- What it does: keeps rain out where a satellite receiver sits on the roof of a drone's plastic cover.
- Datum: the receiver's centre.
- Receiver: a round puck 56 mm across, its flat underside 53 mm across inside a chamfer. A lead leaves at the centre.
- Roof: flat there, 1.6 mm thick, with a 10 mm hole for the lead.
- Fixing: three M3 screws come up from inside through 3.4 mm holes, 16 mm from the centre at 45, 180 and 315°.
- Water must reach neither the lead's hole nor the screw holes.
- The screws go into plastic, so only a light clamp is allowed.
- Sun, rain and frost for years.
- 100 a year.

There are four leak paths, the lead's hole and three screw holes, and one flat ring can cover them all. EPDM stands up to sun and frost. It must be soft closed-cell foam, not solid rubber. Squeezing a 1 mm foam sheet to 0.8 mm takes about 0.05 MPa; over the ring's 1480 mm² that is 75 N, or 25 N a screw, a light clamp that plastic threads allow. Solid EPDM of 60 Shore A would take more than 1 kN, too much for the threads and the thin roof.

The ring is 46 mm across. That leaves 5.3 mm of rubber outside each screw hole, so water is stopped before it reaches a screw. The edge lies 3.5 mm inside the receiver's flat underside, out of direct sun and rain.

The inner hole is 14 mm, 2 mm clear of the roof's hole all round, so the rubber cannot creep in and chafe the lead. Between it and the screw holes 7.3 mm of rubber remain.

The three 3.4 mm holes follow the uneven screw pattern. Laser cutting from sheet needs no tool.

The model, in build123d:

```python
"""Puck gasket."""

from math import cos, radians, sin
from build123d import *

CLEAR = {3: 3.4, 4: 4.5, 5: 5.5}  # clearance holes
GASKET_T = 1
PUCK_D = 56
PUCK_SCREW_R = 16
PUCK_LEAD_D = 10
PUCK_SCREW_ANGLES = (45, 180, 315)  # uneven, so that the receiver goes on one way only


def polar(radius, angles):
    return [(radius * cos(radians(a)), radius * sin(radians(a))) for a in angles]


PUCK_SPOTS = polar(PUCK_SCREW_R, PUCK_SCREW_ANGLES)

with BuildPart() as gasket:
    with BuildSketch():  # keeps rain out of the lead's hole
        Circle(PUCK_D / 2 - 5)
        Circle(PUCK_LEAD_D / 2 + 2, mode=Mode.SUBTRACT)
        with Locations(*PUCK_SPOTS):
            Circle(CLEAR[3] / 2, mode=Mode.SUBTRACT)
    extrude(amount=GASKET_T)

result = gasket.part
```
